The front end of a robot's demoulding beam is an open aluminium profile at about head height. It needs a closure that keeps fingers and dirt out and doesn't hurt anyone who bumps into it.

The profile's end face is 76 mm wide and 155 mm high, with outside corners of 6 mm radius. Its thinnest walls are 4.5 mm, and the openings have corners of 2 mm radius. A web crosses it at mid-height, with two screw bosses 18 mm either side of the middle.

Nothing loads the part but knocks. The beam moves at up to 2 m/s, in oil mist and warm air from the mould. The closure may not stand out past the profile's sides. We build 400 a year.

A flat plate is enough. It is laser-cut from 3 mm black acetal sheet, which needs no tool and no paint, stands oil, and gives a softer edge than metal.

The plate measures 72 x 151 mm, so it stays 2 mm inside the profile all round. It overlaps the thinnest walls by 2.5 mm. Its corners have the profile's 6 mm radius, and where two thin walls meet, it still overlaps them by 1.9 mm. A plate of 68 x 147 mm with the same corners overlaps the thinnest walls by only 0.5 mm and leaves a gap of about a millimetre there. No finger gets in, but dirt does.

The plate stands 3 mm out from the end face, where a square edge can cut someone who bumps into it, so its front edge has a radius of 1 mm. The profile's own rim stays bare for 2 mm round the plate and can cut too. We ask the profile's designer for a chamfer of 1 mm on its outer edge at this end, which leaves 1 mm of flat rim beside the plate.

Two M4 countersunk screws go into the bosses on the web. Their heads are flush, so neither projects at head height. The laser can't cut their countersinks, which are made afterwards with a 90 degree countersink. Nor can it round the front edge, which is done on a router with a 1 mm rounding cutter.

The model, in CadQuery:

```python
"""Nose cap.

The origin is on the profile's end face, at mid-height of its right side as seen from the front. So the profile's middle is at x = -38; z is up, and the plate's front is at y = -3.
"""

import cadquery as cq

CLEARANCE = {3: 3.4, 4: 4.5, 5: 5.5, 6: 6.6, 8: 9, 12: 13.5}

BOOM_W = 76
BOOM_R = 6
NOSE_CAP = (72, 151, 3)
NOSE_ROUND = 1  # radius of its front edge, which people may bump into
NOSE_BOLTS = [(x, 0) for x in (-18, 18)]  # from the profile's middle
BOLT_D = 4
HEAD_D = 2 * 1.12 * BOLT_D

result = (
    cq.Workplane("XZ", origin=(-BOOM_W / 2, 0, 0))
    .rect(NOSE_CAP[0], NOSE_CAP[1])
    .extrude(NOSE_CAP[2])
    .edges("|Y")
    .fillet(BOOM_R)
    .faces("<Y")
    .edges()
    .fillet(NOSE_ROUND)
    .faces("<Y")
    .workplane(origin=(-BOOM_W / 2, 0, 0))
    .pushPoints(NOSE_BOLTS)
    .cskHole(CLEARANCE[BOLT_D], HEAD_D, 90)
)
```
